- Job: a fixed stop for a welding head that is pushed along rails by hand. With work in it the head weighs about 115 kg.
- Sits on a flat 12 mm steel plate with one M10 thread through it. The stop plane is 12.5 mm from that thread's axis.
- The head's flat end face begins 30 mm above the plate and continues upward.
- Load: 500 N horizontal push, plus knocks at walking pace.
- Room: at the tightest place a rail flank stands 26 mm to one side of the thread's axis.
- Indoors, with weld spatter and dust.
- 30 a year, three per machine.

The block must rise past 30 mm to meet the head. At 45 mm high it gives a 15 mm contact band. It is 25 mm deep, which puts either face on the stop plane, and 44 mm wide, which leaves 4 mm to the rail.

One M10 screw holds it. A 500 N push at the very top gives 500 x 45 = 22.5 N·m. Over the 12.5 mm from screw to edge, that needs 1.8 kN of preload. Friction must also keep the block from slipping: at 0.15 that needs 500 / 0.15 = 3.3 kN. Both are a small part of the 25 kN or so that an M10 gives.

The counterbore is 11 mm deep, so the 10 mm head lies below the top. That leaves 34 mm under the head, and a 45 mm screw reaches 11 mm into the 12 mm plate.

Mild steel is strong enough for the push, but the block alone does not take the knocks. At 1.4 m/s the 115 kg head brings 113 J. The block slips at 0.15 x 25 = 3.8 kN, and at that force the head would need 30 mm to stop. Metal on metal gives less than 1 mm, so the force passes 100 kN, shifts the block and bends or breaks its screw.

The knocks therefore go to a shock absorber at each end of the travel, asked of the plate's designer: 25 mm of stroke, rated for 150 J or more, on its own holder with four M10 screws, set so that the head comes to rest at the stop plane. With a 500 N push behind the head it takes 113 + 13 = 126 J, at a mean force of 5 kN and a peak of about 1.5 times that, 7.6 kN; the four screws hold 15 kN by friction. Knocks at walking pace are then to be tested. The absorbers and their holders are not yet drawn. Until they are fitted, the stop does not take the knocks, and the head must be brought up to the blocks slowly.

At one end the plate stops level with the block's back, and at the other a motor 9 mm behind the block is in the way, so at both the holder's foot, 12 mm thick, reaches 70 mm in under the head instead. Its 10 mm screw heads pass 8 mm below the head. The holder is 56 mm wide and stands on the rail clamp's side, with the absorber's axis 52 mm from the middle between the rails and 40 mm above the plate. That leaves 2 mm to the nearest block at either end, so the block keeps its size. An absorber up to M33 and its nut reach about 65 mm above the plate. The cables that sweep behind the head hang lower than that, and their designer is asked to keep them at least 70 mm above the plate.

The block is milled from sawn bar in two set-ups and blackened against rust.

CAD program (CadQuery, mm):

```python
"""End block."""

import cadquery as cq

CLEAR = {3: 3.4, 4: 4.5, 5: 5.5, 6: 6.6, 8: 9, 10: 11}  # clearance holes
CBORE = {4: 8, 5: 10, 6: 11, 8: 14, 10: 18}  # counterbores for ISO 4762 heads
BLOCK, BLOCK_SINK = (25, 44, 45), 11  # for the steady push: a shock absorber beside it is to take the knocks

result = (
    cq.Workplane("XY")
    .box(*BLOCK, centered=(True, True, False))
    .faces(">Z")
    .workplane()
    .cboreHole(CLEAR[10], CBORE[10], BLOCK_SINK)
)
```
